This rod links a toy pig's nose to an eccentric on its gearbox. The eccentric only draws the nose in; a spring pushes it out. A child may press the nose in at any moment, 2.9 mm from its outermost place, until it meets the head. The rod must not bottom before that.

Distances are ahead of the eccentric's axis and above it.
- Eccentric: a 4 mm pin with a throw of 1.25 mm, about three turns a second.
- Two fixed posts, 6 mm across and 3.1 mm high, at 12.5 and 23.8 mm ahead, level with the axis. Each takes a screw with an 8 mm washer head.
- The front post extends, 5.9 mm wide, to a spring seat at 28 mm.
- Spring: 3.0 mm bore, 12 mm long when fitted, 1 to 1.6 N.
- Nose: its boss ends 88.2 mm ahead and 9.9 mm above, and is fixed by a 2.3 mm screw from behind. The boss's axis is 0.3 mm from the foot of the posts, toward their ends. The nose slides in an opening of the head that clears its base by 0.3 mm all round.
- 60,000 a year, in a dry, closed housing.

In normal running the forces are below 2 N, so a flat ABS moulding will do. It is 2.8 mm thick, which leaves 0.3 mm of float under the washers on the 3.1 mm posts, and about 91 mm long.

The eccentric works in a window and bears only on its rear edge. The window is 7.5 mm long for a 4 mm pin, so there are 3.5 mm of free travel, more than the 2.9 mm a child can press. The rear guide slot allows 3.5 mm too. Both slots are 6.2 mm wide on the 6 mm posts, which are 11.3 mm apart. That play lets the nose, 64 mm further ahead, move a little over 1 mm up or down, so the slots alone don't keep the rod straight: the nose's opening in the head guides its front end, and the nose may rub there.

The front slot runs on into a window for the spring. A tapered peg, 2.7 mm at its root, centres the spring's front end.

Ahead of the guides the rod narrows from 11.6 to 5.6 mm and rises at its tip to the nose. There a cross plate, 1.8 mm thick, meets the boss. Its screw hole is open to one side, so the mould needs no slide.

The model, in CadQuery:

```python
"""Push rod. The spring pushes it forward and the eccentric draws it back, so a child can press the snout in at any time.

Drawn in the pig's place: -y is ahead, z is up, and the posts point to -x. The eccentric's axis (CAM) lies at y = 19, z = 61.14.
"""

import math
import cadquery as cq

DRAFT = 0.6
SNOUT_Z = 71
CRANK, CRANK_TURN = (3, 37), 15  # y and z of the crank shaft, and its angle in degrees; the gears lead from it to the eccentric
SMALL_SCREW = 2.3
MODULE = 0.5
PINION, WHEEL, LAST_PINION, CRANK_WHEEL, CAM_WHEEL = 10, 30, 12, 36, 45  # 81:1 to the crank, 40.5:1 to the cam
GEAR_3_WAY = 60
CAM_WAY = 90
CAM_PIN_D = 4
SNOUT_STROKE = 2.5
SNOUT_STOP = SNOUT_STROKE + 0.4  # pressed in by hand, the snout meets the head before its rod meets the guides
ROD_X, ROD_PLATE_Y, ROD_SLOT_W = (-2.6, 0.2), (-69.2, -67.4), 6.2
GUIDE_SCREWS_Y, SPRING_SEAT_Y = (6.5, -4.8), -9
ROD_SPRING = (0.3, 3.6, 8, 16, 12)  # 1 N with the snout out, 1.6 N with it in


def side(x):
    """The side view at x; a sketch on it has the pig's y and z."""
    return cq.Workplane("YZ", origin=(x, 0, 0))


def polar(at, radius, angle):
    return at[0] + radius * math.cos(math.radians(angle)), at[1] + radius * math.sin(math.radians(angle))


def bearing(a, b):
    """The direction from a to b."""
    return math.degrees(math.atan2(b[1] - a[1], b[0] - a[0]))


def rib(ys, zs, x0, x1, draft=DRAFT):
    """A rib or pocket across the pig with that section at x0, which narrows toward x1 for draft."""
    less = abs(x1 - x0) * math.tan(math.radians(draft))
    width, height = ys[1] - ys[0], zs[1] - zs[0]
    return (
        side(x0)
        .center(sum(ys) / 2, sum(zs) / 2)
        .rect(width, height)
        .workplane(offset=x1 - x0)
        .rect(width - 2 * less, height - 2 * less)
        .loft(ruled=True)
    )


def pitch_r(*teeth):
    """The pitch radius of a gear, or the centre distance of two."""
    return MODULE * sum(teeth) / 2


GEAR_3 = polar(CRANK, pitch_r(LAST_PINION, CRANK_WHEEL), GEAR_3_WAY)
GEAR_2 = polar(GEAR_3, pitch_r(PINION, WHEEL), 0)
CAM = polar(GEAR_2, pitch_r(PINION, CAM_WHEEL), CAM_WAY)
GUIDES = [(y, CAM[1]) for y in GUIDE_SCREWS_Y]


def meshed(at, teeth, other, other_teeth, other_turn):
    """The angle at which a gear's teeth stand in the gaps of another's."""
    way = bearing(other, at)
    return way + 180 + 180 / teeth - (other_turn - way) * other_teeth / teeth


GEAR_3_TURN = meshed(GEAR_3, LAST_PINION, CRANK, CRANK_WHEEL, CRANK_TURN)
GEAR_2_TURN = meshed(GEAR_2, PINION, GEAR_3, WHEEL, GEAR_3_TURN)
CAM_TURN = (meshed(CAM, CAM_WHEEL, GEAR_2, PINION, GEAR_2_TURN) + 180 / CAM_WHEEL) % (360 / CAM_WHEEL) - 180 / CAM_WHEEL
CAM_FACE_Y = CAM[0] - SNOUT_STROKE / 2 * math.cos(math.radians(CAM_TURN)) + CAM_PIN_D / 2  # where the push rod bears on the eccentric
ROD_MIDDLE_X = sum(ROD_X) / 2

z, (front, back), free = CAM[1], ROD_PLATE_Y, SNOUT_STOP + 0.6
spring_end = SPRING_SEAT_Y - ROD_SPRING[4]
r = ROD_SLOT_W / 2
thickness = ROD_X[1] - ROD_X[0]
half = [(CAM_FACE_Y + 2.2, 5.8), (spring_end - 3, 5.8), (spring_end - 9, 2.8)]
outline = [
    *((y, z - h) for y, h in half[::-1]),
    *((y, z + h) for y, h in half),
    (back + 12, z + 2.8),
    (back, SNOUT_Z - 3.2),
    (front + 0.2, SNOUT_Z - 3.2),
    (front + 0.2, z + 1),
    (back + 8, z - 2.8),
]
rod = side(ROD_X[0]).polyline(outline).close().extrude(thickness).edges("|X and >Y").fillet(2)

cam_window = (
    side(ROD_X[0])
    .center(CAM_FACE_Y - (CAM_PIN_D + free) / 2, z)
    .rect(CAM_PIN_D + free, CAM_PIN_D + SNOUT_STROKE + 1)
    .extrude(thickness)
    .edges("|X")
    .fillet(0.8)
)
guide_slot = (
    side(ROD_X[0])
    .center(GUIDES[0][0] - free / 2 + 0.15, z)
    .slot2D(free + 0.1 + ROD_SLOT_W, ROD_SLOT_W)
    .extrude(thickness)
)
guide_y = GUIDES[1][0] + 0.2
spring_slot = (
    side(ROD_X[0])
    .moveTo(spring_end, z - r)
    .lineTo(guide_y, z - r)
    .threePointArc((guide_y + r, z), (guide_y, z + r))
    .lineTo(spring_end, z + r)
    .close()
    .extrude(thickness)
)
rod = rod.cut(cam_window).cut(guide_slot).cut(spring_slot)

spring_peg = cq.Solid.makeCone(1.35, 1.1, 3.5, cq.Vector(ROD_MIDDLE_X, spring_end, z), cq.Vector(0, 1, 0))
rod = rod.union(cq.Workplane(obj=spring_peg))
for x in (-3.6, 3.4):
    rod = rod.union(rib(ROD_PLATE_Y, (z + 3, SNOUT_Z + 3.6), ROD_MIDDLE_X, x))

screw_slot_w = SMALL_SCREW + 0.2
screw_slot = (
    cq.Workplane("XZ", origin=(5, back + 1, SNOUT_Z))
    .slot2D(10 + screw_slot_w, screw_slot_w)
    .extrude(back - front + 2)
)
result = rod.cut(screw_slot)
```
